Two pins align a robot with its gripper. A round one, with 0.01 mm of play to each side, fixes position; this one, 99 mm away, only stops rotation.
- Hardened bush: 4.50 mm bore with a 0.3 mm chamfer, flush in the gripper's face. The faces touch when coupled, and there is 9.5 mm of depth.
- The distance between the pins may differ from that between the bushes by 0.05 mm.
- Play across the line between the pins: 0.03 mm. Load in that direction: 727 N.
- Seat: a 4 mm hole, 7.5 mm deep, in an aluminium face.
- Misalignment on entry: up to 1 mm.
- 1,200 a year, one million entries with grease and dust.

A full round pin with this play could take only 0.015 mm of pitch error, plus 0.01 mm at the other pin. Half of the required 0.05 mm would be missing.

So the 4.47 mm head has four flats that leave two lands, each 1.5 mm wide, facing across the line between the pins. They stop rotation. Along that line the head is only 3.9 mm wide and can shift about 0.044 mm before a land's edge touches. With the other pin's 0.01 mm, that covers the error.

The pin is turned from 440C, the flats are milled while it is soft, and it is then hardened and ground. The full section lasts 1.5 mm, then tapers to 1 mm at 9.2 mm, which catches 2.05 mm of misalignment. The shank stays round, 4.02 mm by 7 mm, for a press fit; it must be pressed in with the lands turned the right way.

The model, in build123d:

```python
"""Diamond pin."""

from math import radians, sqrt, tan
from build123d import *

PRESS = 0.02
GUIDE_D, GUIDE_PLAY, GUIDE_LAND, GUIDE_L, GUIDE_TIP_D = 5, 0.02, 1.5, 9.2, 1
GUIDE_SHANK_D = 4
GUIDE_SHANK_L = 7
DIAMOND_D, DIAMOND_PLAY, DIAMOND_LAND_W, DIAMOND_ANGLE = 4.5, 0.03, 1.5, 30


def turned(points, mode=Mode.ADD):
    """Revolves a closed (r, z) outline about z."""
    with BuildSketch(Plane.XZ) as section:
        Polygon(*points, align=None)
    revolve(section.sketch, Axis.Z, mode=mode)


def make_guide_pin(d=GUIDE_D - GUIDE_PLAY):
    r, shank = d / 2, (GUIDE_SHANK_D + PRESS) / 2
    with BuildPart() as pin:
        turned([(0, -GUIDE_SHANK_L), (shank - 0.2, -GUIDE_SHANK_L), (shank, 0.6 - GUIDE_SHANK_L), (shank, 0), (r, 0),
                (r, GUIDE_LAND), (GUIDE_TIP_D / 2, GUIDE_L), (0, GUIDE_L)])
    return pin.part


def diamond():
    """Four flats that leave two lands, toward +y and -y."""
    slope = tan(radians(DIAMOND_ANGLE))
    y = sqrt((DIAMOND_D - DIAMOND_PLAY) ** 2 - DIAMOND_LAND_W ** 2) / 2 + DIAMOND_LAND_W / 2 / slope
    return [(0, y), (-y * slope, 0), (0, -y), (y * slope, 0)]


round_pin = make_guide_pin(DIAMOND_D - DIAMOND_PLAY)
with BuildPart() as pin:
    add(round_pin)
    with BuildSketch():
        Circle(DIAMOND_D)
        Polygon(*diamond(), align=None, mode=Mode.SUBTRACT)
    extrude(amount=GUIDE_L, mode=Mode.SUBTRACT)

result = pin.part
```
